A fingertip presses this key to step through a display's menus. There are two in each product, 6,000 a year.

With z = 0 at the display's face and positive outward, in mm:
- It works in a 9 mm square opening with 1.5 corner radii, through a face 2.4 thick.
- Centred behind is a tactile switch with a 2.4 square head, from z −4.7 to −1.7. The switch's body begins at z −5.5.
- The switch clicks at 2.9 N, moves 0.25 and returns the key.
- The key must stay on the switch by itself, and must not come out through the face.
- Room behind the face is 12 square.
- Flame-retardant, dry indoor use.

I mould the key in flame-retardant ABS, with the mould parting at its inner end. The cap is 8.4 mm square there and tapers 1°, so it keeps at least 0.3 mm from the opening all round. It stands 0.5 mm proud, with a 0.6 mm rounded edge for the finger.

A skirt 10.4 mm square overlaps the opening by 0.7 mm a side and keeps the key in. It rests 0.9 mm behind the face, so the switch and not the skirt sets the key's height.

The inside is hollow, with walls about 1 mm thick, around a 4.4 mm square post. The post's socket is 2.36 mm across, 0.04 mm under the switch's head, and grips it over 2.2 mm. That holds the key without a clip. Pressed fully, the skirt still clears the switch's body by almost 1 mm.

CAD program (OpenSCAD, mm):

```openscad
// Menu key.

$fn = 96;

DRAFT = 0.5;
KEY = 8.4;
POD_BOARD_Z = -9;

TACT_H = 7.3;
TACT_HEAD = 2.4;
TACT_NECK = 4.3;
KEY_SKIRT = POD_BOARD_Z + TACT_NECK + 0.4;

KEY_TOP = 0.5;
KEY_DRAFT = 1;
KEY_R = 1.5;
KEY_FILLET = 0.6;

eps = 0.01;

// The hull of a corner post that stands at each corner of a rounded square about the origin.
module outline(size, r) {
    c = size / 2 - r;
    hull()
        for (x = [-c, c], y = [-c, c])
            translate([x, y, 0])
                children();
}

// A drafted prism, which is true to the outline at z0 and narrows toward z1.
module draw(size, r, z0, z1, taper = DRAFT) {
    h = abs(z1 - z0);
    translate([0, 0, z0])
        mirror([0, 0, z1 < z0 ? 1 : 0])
            outline(size, r)
                cylinder(h = h, r1 = r, r2 = r - h * tan(taper));
}

// The drafted key, with a fillet around its top face.
module key_body() {
    steps = 24;
    arc_z = KEY_TOP - KEY_FILLET;
    arc_x = KEY_R - (arc_z - KEY_SKIRT) * tan(KEY_DRAFT) - KEY_FILLET / cos(KEY_DRAFT);
    arc = [
        for (i = [0 : steps])
            let (a = KEY_DRAFT + (90 - KEY_DRAFT) * i / steps)
                [arc_x + KEY_FILLET * cos(a), arc_z + KEY_FILLET * sin(a)]
    ];
    outline(KEY, KEY_R)
        rotate_extrude()
            polygon(concat([[0, KEY_SKIRT], [KEY_R, KEY_SKIRT]], arc, [[0, KEY_TOP]]));
}

module socket() {
    side = TACT_HEAD - 0.04;
    translate([-side / 2, -side / 2, KEY_SKIRT])
        cube([side, side, POD_BOARD_Z + TACT_H - KEY_SKIRT]);
}

difference() {
    union() {
        difference() {
            union() {
                key_body();
                draw(KEY + 2, KEY_R, KEY_SKIRT, KEY_SKIRT + 1);  // keeps the key behind the face
            }
            draw(KEY - 2, KEY_R, KEY_SKIRT - eps, -1.2, KEY_DRAFT);
        }
        draw(4.4, 1, -1.2 + eps, KEY_SKIRT + 0.4);
    }
    socket();  // grips the switch's square head
}
```
